This is the front end of an underwater claw, where two jaws turn. The datum is the shoulder that it sits on; distances run ahead from there.

The shoulder is 40 mm across. From it a nose stands out, 33.9 across and 22 long, with two M4 threads opposite each other at 12 mm. Seen from ahead, the line through them is turned 30 degrees anticlockwise from upright. A seal in the nose's end has to be kept in.

A 12 mm rod comes out on the axis. Its 8 mm cross pin travels from 35 to 41.5 mm; this part must keep the rod from turning and stop it at both ends.

The jaws swing on 8 mm pins at 38 mm, 15 above and below the axis. Their side plates are 22 mm apart, and each jaw leaves 14.6 mm radius free round its pin. The side plates reach back to 27.8 mm, and between the pins the jaws begin at 49.4 mm.

A wedged find pushes each pivot back with 1.65 kN, mostly at one end of its pin. At the front stop the rod pushes ahead with up to 800 N. Fresh water, grit. 40 a year.

Averaged over the pin, 1,650 / (8 x 21.6) is under 10 MPa. But the push comes at one end, so the pressure gathers at the hole's edge, and plastic would give way there. I use 6061 aluminium: turned, milled flat from both sides, tumbled to break its edges and anodised.

The collar is 46 mm across, with a 34 mm socket 22.3 deep. The nose is 22 long, so the part seats on the shoulder alone, and its floor keeps the seal in from 0.3 mm away. When the jaws grip, they push it back on to that shoulder. At the front stop the rod pushes it off, and the two M4 screws take that, 400 N each.

Ahead of the collar stands a tongue 21.6 mm thick, with 0.2 mm to each side plate. Two lobes of 14 mm radius carry the pivots. Between them a slot, 8.1 mm wide, guides the cross pin. It keeps the rod from turning, and its ends stop the stroke. About 7 mm of metal remains between slot and pivot holes, and just under 5 mm where the rod's bore passes.

The model, in FreeCAD:

```python
"""Claw head. A collar with a flat tongue: the jaws turn on its two lobes, and its slot keys the rod and ends the stroke. It is of metal, for the pins' edge pressure.

z runs ahead from the shoulder, and y up. HEAD_X and the other stations along the claw count from the vehicle's stern, which puts the shoulder at 570.
"""

import math
import FreeCAD as App
import Part
from FreeCAD import Vector


def polar(radius, angle):
    return radius * math.cos(math.radians(angle)), radius * math.sin(math.radians(angle))


def pair(u, v):
    return [(-u, v), (u, v)]


SIDES = (1, -1)  # port, starboard
CLEAR_M4 = 4.5
ROD_BORE = 12
HEAD_X, HEAD_COLLAR, HEAD_COLLAR_L, HEAD_SOCKET, HEAD_SOCKET_L = 570, 46, 24, 34, 22
HEAD_RELIEF = 0.3  # the head seats on the gland's shoulder alone; its socket's floor stands this clear of the gland's nose, and keeps the U-cup in
HEAD_SOCKET_DEPTH = HEAD_SOCKET_L + HEAD_RELIEF
HEAD_SCREW_X = 582
HEAD_SCREW_ANGLES = (120, 300)
TONGUE_X, TONGUE_END, TONGUE_W, LOBE_R = 597, 618.5, 21.6, 14
PIVOT_X, PIVOT_H, DRIVE_PIN_X, STROKE = 608, 15, 605, 6.5
PIN_HOLE = 8


def half_section(*points):
    """A turned outline, as (radius, z)."""
    return Part.Face(Part.makePolygon([Vector(r, 0, z) for r, z in points + points[:1]]))


collar, pivot, r = HEAD_COLLAR / 2, PIVOT_X - HEAD_X, PIVOT_H + LOBE_R
top = pivot + LOBE_R + 1  # the lobes' outline trims this to length
head = half_section((HEAD_SOCKET / 2 + 0.5, 0), (collar - 1.5, 0), (collar, 1.5), (collar, HEAD_COLLAR_L), (r, HEAD_COLLAR_L + 7), (r, top), (ROD_BORE / 2 + 0.15, top),
                    (ROD_BORE / 2 + 0.15, HEAD_SOCKET_DEPTH), (HEAD_SOCKET / 2, HEAD_SOCKET_DEPTH), (HEAD_SOCKET / 2, 0.5)).revolve(Vector(0, 0, 0), Vector(0, 0, 1), 360)
for s in SIDES:
    head = head.cut(Part.makeBox(r, 2 * r, r, Vector(s * (TONGUE_W + r) / 2 - r / 2, -r, TONGUE_X - HEAD_X)))


# The tongue's outline, seen along x
def across(y, z):
    return Vector(-r - 1, y, z)


through = Vector(2 * r + 2, 0, 0)
end = TONGUE_END - HEAD_X
notch = PIVOT_H - math.sqrt(LOBE_R ** 2 - (end - pivot) ** 2)  # where the lobes meet the tongue's end
outline = Part.Wire(
    Part.makePolygon([across(-r, pivot), across(-r - 1, pivot), across(-r - 1, 0),
                      across(r + 1, 0), across(r + 1, pivot), across(r, pivot)]).Edges
    + [Part.Arc(across(r, pivot), across(PIVOT_H, pivot + LOBE_R), across(notch, end)).toShape(),
       Part.LineSegment(across(notch, end), across(-notch, end)).toShape(),
       Part.Arc(across(-notch, end), across(-PIVOT_H, pivot + LOBE_R), across(-r, pivot)).toShape()])
head = head.common(Part.Face(outline).extrude(through))

for y, z in pair(PIVOT_H, pivot):
    head = head.cut(Part.makeCylinder(PIN_HOLE / 2, 2 * r + 2, across(y, z), Vector(1, 0, 0)))

w = (PIN_HOLE + 0.1) / 2
low = DRIVE_PIN_X - HEAD_X + 0.05
high = low + STROKE - 0.1
slot = Part.Wire([
    Part.Arc(across(w, high), across(0, high + w), across(-w, high)).toShape(),
    Part.LineSegment(across(-w, high), across(-w, low)).toShape(),
    Part.Arc(across(-w, low), across(0, low - w), across(w, low)).toShape(),
    Part.LineSegment(across(w, low), across(w, high)).toShape()])
head = head.cut(Part.Face(slot).extrude(through))

# Screw holes, 7 deep from the collar's surface
for a in HEAD_SCREW_ANGLES:
    head = head.cut(Part.makeCylinder(CLEAR_M4 / 2, 7 + 1, Vector(*polar(collar - 7, a), HEAD_SCREW_X - HEAD_X), Vector(*polar(1, a), 0)))

result = head.removeSplitter()
Part.show(result)
```
